A glass-fibre bandage holds the magnets on a motor's rotor, and at each end its edge must be kept from lifting. The edge lies on the rim of an aluminium end plate. Counted inward from the plate's outer face, the rim has a bare land, 116.89 js8 across and 2 mm wide, and then 4 mm covered by the bandage, 116.8 across. The face itself is open from 111 mm out to the land. The rotor turns at 2,000 rpm, warms by up to 100 K and sits in the winding's stray field. During assembly it has to pass through a 120 mm bore with clearance all round. Each rotor takes two, so 10,000 a year.

There are only 1.55 mm between the land and the 120 mm bore, so the ring has a 1 mm wall: 118.8 outside, which passes with 0.6 mm all round. Screws or a thread have no room, so it is shrunk on. The bore is 116.8 JS8, 0.09 under the land. Bore and land may each be off by 0.027, so the grip lies between 0.036 and 0.144. If the plate didn't give at all, the middle grip would put 0.09 / 116.8 x 193 GPa = 149 MPa in the ring.

304 stainless is practically non-magnetic and expands less than aluminium, so the grip rises as the rotor warms. Over 100 K it gains 0.0000063 x 100 x 116.8 = 0.074, which brings the tightest pair to 0.218. On a rigid plate that would be 360 MPa, and 304 may yield at 205 MPa when cold and at about 160 MPa at 120 °C. But the aluminium rim is only 2.9 mm thick at the land, and 2.9 x 69 GPa is about as stiff as the ring's 1 x 193 GPa. The rim takes up about half, which leaves some 180 MPa in the ring. That is still over 160, so the tightest rings stretch a little for good the first time the rotor gets that hot. At 160 MPa ring and rim take up 160 x 116.8 x (1 / 193,000 + 1 / 200,000) = 0.19 between them. The other 0.028 is lost, and the tightest pair keeps about 0.116 when cold, still more than the middle grip. The ring is bored and turned from tube in one clamping. A 1 mm lip stops against the plate's face and sets the depth; the skirt reaches 5.5 mm inward, over the land and 3.5 mm of the bandage. A chamfer at its mouth leads it over the glass.

The model, in CadQuery:

```python
"""Securing ring."""

import cadquery as cq

CORE_D = 111
MAGNET_T = 3.5
BANDAGE_T = 0.4
RIM_D = 116
RING_LIP = 1
RING_H = 6.5
MAGNET_R = CORE_D / 2 + MAGNET_T
ROTOR_R = MAGNET_R + BANDAGE_T
RING_BORE = RIM_D + 2 * BANDAGE_T


def lathed(corners):
    """The solid that a half section of corners (r, z) sweeps about z."""
    return cq.Workplane("XZ").polyline(corners).close().revolve(360, (0, 0, 0), (0, 1, 0))


def securing_ring_profile():
    bore, lip = RING_BORE / 2, CORE_D / 2
    return [
        (bore + 0.3, RING_LIP - RING_H),
        (ROTOR_R, RING_LIP - RING_H),
        (ROTOR_R, RING_LIP),
        (lip, RING_LIP),
        (lip, 0),
        (bore, 0),
        (bore, RING_LIP - RING_H + 0.6),
    ]


result = lathed(securing_ring_profile())
```
